Please design the belt for a tractor's bolt-on track. Two run side by side, joined by steel cross links, and pull the track round two tyres.

Measured to the belt's middle, the path has a 538 mm radius round the rear axle and 290 mm round a front wheel centred 985 mm ahead and 248 below. The ends meet behind the axle, 23° above its level, where a coupling needs a 47.8 mm gap along the path. There are 48 links at a pitch of 97.8 mm, the first and last half a pitch from the middle of that gap. Each is held by two 8 mm bolts, 36 apart across the belt. All but the end two clamp the belt against a flat steel cleat on its inner face, 32 mm along the path. Drive studs pass on one side, 45 mm from the middle of the bolt pair.

The pull is 3.3 kN a belt, in mud, slush and frost. We need 4,000 a year.

The belt has to flex round 290 mm, stay flexible in frost and hold its bolts, so I use five-ply rubber and canvas belting, 12 mm thick. The cleats hold 32 mm of each pitch flat, so on the small wheel the other 66 mm bend to a radius of about 290 × 66/98 = 195 mm. The surface strain there is 6/195, about 3 %, and more at the cleats' edges under pull.

The studs leave 45 mm from the bolts' middle, so the belt is 89 mm wide and clears them by 0.5 mm. Two 9 mm holes side by side leave 71 mm. At 500 N/mm that is 35.5 kN, ten times the pull, and leaves room for wear and cuts.

The loop is 4,694 mm; less the gap, the belt is 4,646 mm long. It is slit from the roll with the warp along it, since the warp carries the pull. The 96 holes go through a pitch jig, because errors would add up over 48 links. The end holes lie 25 mm from the cut ends.

The model, in CadQuery:

```python
"""Belt, in its place on the track.

The origin lies 590 mm below the rear axle, in the middle of the belt's width; x runs to the rear and z up.
"""

from math import asin, degrees, radians, sqrt
import cadquery as cq

WHEEL_CENTRES = 1016
BELT_W = 89
BELT_T = 12
REAR_WRAP, IDLER_WRAP, BELT_Z = 538, 290, 52
LINKS, JOINT_ANGLE = 48, 23  # the belt joint stands behind the rear wheel, above its axle
LINK_W = 50
BOLT_SPAN = 36
BOLT_HOLE = 9
AXLE_Z, IDLER_Z = BELT_Z + REAR_WRAP, BELT_Z + IDLER_WRAP
IDLER_X = -sqrt(WHEEL_CENTRES**2 - (AXLE_Z - IDLER_Z) ** 2)
TOP_SLOPE = 2 * degrees(asin((AXLE_Z - IDLER_Z) / WHEEL_CENTRES))
RUNS = (  # from the joint, over the top: length, radius
    (radians(90 + TOP_SLOPE - JOINT_ANGLE) * REAR_WRAP, REAR_WRAP), (-IDLER_X, None),
    (radians(180 - TOP_SLOPE) * IDLER_WRAP, IDLER_WRAP), (-IDLER_X, None), (radians(90 + JOINT_ANGLE) * REAR_WRAP, REAR_WRAP))
LOOP = sum(length for length, _ in RUNS)
PITCH = LOOP / LINKS
BELT_GAP = PITCH - LINK_W
AXLE = cq.Location((0, 0, AXLE_Z))


def on_track(distance):
    """The place on the belt's middle at a distance from the joint: z points out of the loop, -x along it."""
    place = AXLE * cq.Location((0, 0, 0), (0, 1, 0), 90 - JOINT_ANGLE) * cq.Location((0, 0, REAR_WRAP))
    for length, radius in RUNS:
        step = min(distance, length)
        if radius:
            turn = cq.Location((0, 0, 0), (0, 1, 0), -degrees(step / radius))
            place = place * cq.Location((0, 0, -radius)) * turn * cq.Location((0, 0, radius))
        else:
            place = place * cq.Location((-step, 0, 0))
        distance -= step
    return place


def side_point(distance, height):
    """The XZ point at a height above the belt's middle."""
    x, _, z = (on_track(distance) * cq.Location((0, 0, height))).toTuple()[0]
    return x, z


ends = [BELT_GAP / 2, *(sum(length for length, _ in RUNS[:k]) for k in range(1, len(RUNS))), LOOP - BELT_GAP / 2]
spans = [(start, end, radius) for start, end, (_, radius) in zip(ends, ends[1:], RUNS)]

# out along the outer face, back along the inner one
profile = cq.Workplane("XZ").moveTo(*side_point(ends[0], BELT_T / 2))
for start, end, radius in spans:
    a, b = (side_point(s, BELT_T / 2) for s in ((start + end) / 2, end))
    profile = profile.threePointArc(a, b) if radius else profile.lineTo(*b)
profile = profile.lineTo(*side_point(ends[-1], -BELT_T / 2))
for start, end, radius in reversed(spans):
    a, b = (side_point(s, -BELT_T / 2) for s in ((start + end) / 2, start))
    profile = profile.threePointArc(a, b) if radius else profile.lineTo(*b)
belt = profile.close().extrude(BELT_W / 2, both=True)

bolt_places = [
    on_track((k + 0.5) * PITCH) * cq.Location((0, y, 0))
    for k in range(LINKS)
    for y in (-BOLT_SPAN / 2, BOLT_SPAN / 2)
]
bolt_holes = cq.Workplane("XY").pushPoints(bolt_places).cylinder(2 * BELT_T, BOLT_HOLE / 2, combine=False)

result = belt.cut(bolt_holes)
```
